This housing, 1,000 a year, holds a handheld rubber extruder's front gears in 50 ml of grease, safe from rubber dust. From its front face along the output axis, the head's 53 mm clamp grips the first 20 mm and passes 66 N m; a 22 mm coupling turns inside up to 38 mm, its 3 mm cross pin reached from the tool's left side at 28 mm; two 6003 bearings sit at 53-63 and 71-81 mm; and a 55.8 mm gear runs at 90-107 mm under 1,360 N. The intermediate shaft's 608 bearing sits 31.5 mm toward the grip at 75-82 mm, and the rear casting joins at 109 mm on a 93 mm round centred 9.9 mm toward the grip, with four M5 threads at 41.5 mm radius, 38 degrees off the grip line, and two 4 mm dowel bores at 40.5 mm, square to it.

Two shafts must stay 31.5 mm apart while the nose passes 66 N m, so one aluminium casting carries all three bearings. A356 is cast in a metal mould, with inner walls drafted 1.5 degrees and 1.2 mm of stock on the end faces; the seats are then bored.

The gear overhangs its bearings, which puts 1,360 N x 40.5 / 18 = 3.1 kN on the rear one. Both sit in one straight 35 mm bore, between a 3 mm shoulder in front and a circlip groove behind.

The collar is 52.9 mm, 0.1 mm under the clamp's bore, with a lead-in and a wall of about 4 mm. A step at 20 mm stops the clamp. A 6 mm slot on the left side gives access to the cross pin.

Behind the nose the case widens to a bell with a wall of about 4 mm. Its screw bosses stand inside, 0.8 mm clear of the gear, and the screw heads lie in notches outside. Two dowels line up the seats of both castings.

The model, in CadQuery:

```python
"""Gear case. z runs back from the front face along the output axis; +y is the tool's left side as it is held, and the grip lies toward -x."""

from math import cos, radians, sin, tan
import cadquery as cq

X_CASE = 287
X_JOINT = 396
CLEAR = {3: 3.4, 4: 4.5, 5: 5.5, 6: 6.6}
COLLAR, COLLAR_L, COLLAR_PLAY, COLLAR_LEAD = 53, 20, 0.1, 1.5  # plain drill collar, 53 mm, with a lead-in on it and in the head's clamp
MOTOR_GEAR, CLUSTER_GEAR, CLUSTER_PINION, OUTPUT_GEAR = (0.6, 8, 0.55, 3.2), (0.6, 64, -0.55), (0.9, 9, 0.5, 5.2), (0.9, 61, -0.5)
SLIP = 0.01
PRESS = 0.02
LEAD_IN = 0.5
CLUSTER_Y = -(CLUSTER_PINION[1] + OUTPUT_GEAR[1]) * OUTPUT_GEAR[0] / 2
MOTOR_Y = CLUSTER_Y + (MOTOR_GEAR[1] + CLUSTER_GEAR[1]) * MOTOR_GEAR[0] / 2
B6003, B608 = (17, 22.8, 35, 10), (8, 12.5, 22, 7)  # bore, inner ring, outside, width
X_FRONT_BEARING = 340
X_REAR_BEARING = 358
X_FLOOR = 373
X_BORE_CLIP = X_REAR_BEARING + B6003[3]
X_OUTPUT = 377
RUN_OUT = 7
X_CLUSTER = X_OUTPUT - RUN_OUT - 1 - B608[3]
DRAFT, STOCK, BODY_R, ROOM_R = 1.5, 1.2, 46.5, 42.5
CASE_L, BELL_Z, NOSE_SLOT = X_JOINT - X_CASE, 71, (17, 50, 6)
CASE_BOLT_R = 41.5
CASE_BOLT_AT = 38
CASE_BOLT_Z = 83
DOWEL_R = 40.5
CASE_BOLTS = (CASE_BOLT_AT, 180 - CASE_BOLT_AT, 180 + CASE_BOLT_AT, -CASE_BOLT_AT)
DOWEL_D = 4
DOWEL_DEEP = 7
CASE_RIB = 5
BORE_GROOVE = (37, 1.6)
RING_RELIEF = 16


def polar(r, angle, x=0):
    return x + r * cos(radians(angle)), r * sin(radians(angle))


def rod(d, z0, z1, at=((0, 0),), draft=0):
    """Cylinders from z0 to z1; with draft they narrow from z0 on."""
    length = abs(z1 - z0)
    start, along = cq.Vector(0, 0, z0), cq.Vector(0, 0, 1 if z1 > z0 else -1)
    if draft:
        body = cq.Solid.makeCone(d / 2, d / 2 - length * tan(radians(draft)), length, start, along)
    else:
        body = cq.Solid.makeCylinder(d / 2, length, start, along)
    return cq.Workplane("XY").pushPoints(at).eachpoint(lambda loc: body.moved(loc))


def turned(profile):
    """The solid turned about z from the (diameter, z) corners of its half section."""
    return (
        cq.Workplane("XZ")
        .polyline([(d / 2, z) for d, z in profile])
        .close()
        .revolve(360, (0, 0, 0), (0, 1, 0))
    )


def drilled(d, depth):
    """A blind hole from the origin along z, with the drill's point."""
    return turned([(0, 0), (d, 0), (d, depth), (0, depth + 0.3 * d)])


def bearing_seat(d, z0, z1, at=((0, 0),)):
    """An H7 bore with a lead-in at z0."""
    lead_in = rod(d + SLIP + 2 * LEAD_IN, z0, z0 + (LEAD_IN if z1 > z0 else -LEAD_IN), at, 45)
    return rod(d + SLIP, z0, z1, at).union(lead_in)


MOTOR_AXIS, CLUSTER_AXIS = [(MOTOR_Y, 0)], [(CLUSTER_Y, 0)]
BOLTS = [polar(CASE_BOLT_R, a, MOTOR_Y) for a in CASE_BOLTS]
DOWELS = [(MOTOR_Y, s * DOWEL_R) for s in (-1, 1)]
FLOOR, FRONT_SEAT, CLUSTER_Z, CLIP_Z, COLLAR_D = X_FLOOR - X_CASE, X_FRONT_BEARING - X_CASE, X_CLUSTER - X_CASE, X_BORE_CLIP - X_CASE, COLLAR - COLLAR_PLAY


def gear_room(depth, rib):
    """The room for the gears from the joint face along z, between the bosses of bolts and dowels."""
    return (
        rod(2 * ROOM_R, 0, depth, MOTOR_AXIS, DRAFT)
        .cut(rod(10, 0, depth, BOLTS, -DRAFT))
        .cut(rod(2 * rib, 0, depth, DOWELS, -DRAFT))
        .edges()
        .filter(lambda edge: depth / 4 < edge.Center().z < 0.75 * depth and edge.geomType() != "LINE")
        .fillet(2)
        .faces(">Z")
        .edges()
        .fillet(1.5)
    )


def gear_case_casting():
    top = CASE_L + STOCK
    bell = turned([(0, BELL_Z), (2 * BODY_R - 14, BELL_Z), (2 * BODY_R - 2, BELL_Z + 13), (2 * BODY_R, top), (0, top)])
    bell = bell.faces("<Z").edges().fillet(5)
    bell = bell.edges("%CIRCLE").edges(">>Z[-2]").fillet(20)
    neck = turned([(0, -STOCK), (COLLAR + 2.1, -STOCK), (COLLAR + 3.4, BELL_Z - 12), (COLLAR + 5.5, BELL_Z - 5), (COLLAR + 11, BELL_Z), (COLLAR + 14, BELL_Z + 12), (0, BELL_Z + 12)])
    room = gear_room(top - FLOOR, CASE_RIB).rotate((0, 0, 0), (1, 0, 0), 180).translate((0, 0, top))
    return (
        bell.translate((MOTOR_Y, 0, 0))
        .union(neck)
        .cut(rod(10.2, CASE_BOLT_Z, BELL_Z - 14, BOLTS, -1))  # notches for the bolts' heads
        .cut(room)
        .cut(rod(45, -STOCK, FRONT_SEAT - 4, draft=DRAFT))  # room for the coupling
        .cut(rod(B6003[2] - 2, FLOOR, FRONT_SEAT, draft=DRAFT))
        .cut(rod(29, FRONT_SEAT, FRONT_SEAT - 4, draft=DRAFT))
    )


machined = turned([(0, 0), (COLLAR_D - 2 * COLLAR_LEAD * tan(radians(30)), 0), (COLLAR_D, COLLAR_LEAD), (COLLAR_D, COLLAR_L), (200, COLLAR_L), (200, CASE_L), (0, CASE_L)])
case = (
    gear_case_casting()
    .intersect(machined)
    .cut(bearing_seat(B6003[2], FLOOR, FRONT_SEAT))
    .cut(rod(BORE_GROOVE[0], CLIP_Z, CLIP_Z + BORE_GROOVE[1]))  # groove for a DIN 472 circlip
    .cut(bearing_seat(B608[2], FLOOR, CLUSTER_Z, CLUSTER_AXIS))
    .cut(rod(RING_RELIEF, FLOOR, CLUSTER_Z - 0.5, CLUSTER_AXIS))
    .cut(rod(CLEAR[5], CASE_BOLT_Z, CASE_L, BOLTS))
)

dowel_hole = drilled(DOWEL_D - PRESS, DOWEL_DEEP).rotate((0, 0, 0), (1, 0, 0), 180)
for x, y in DOWELS:
    case = case.cut(dowel_hole.translate((x, y, CASE_L)))

nose_slot = (
    cq.Workplane("XZ", origin=(0, 0, (NOSE_SLOT[0] + NOSE_SLOT[1]) / 2))
    .slot2D(NOSE_SLOT[1] - NOSE_SLOT[0], NOSE_SLOT[2], 90)
    .extrude(-COLLAR)
)

result = case.cut(nose_slot)
```
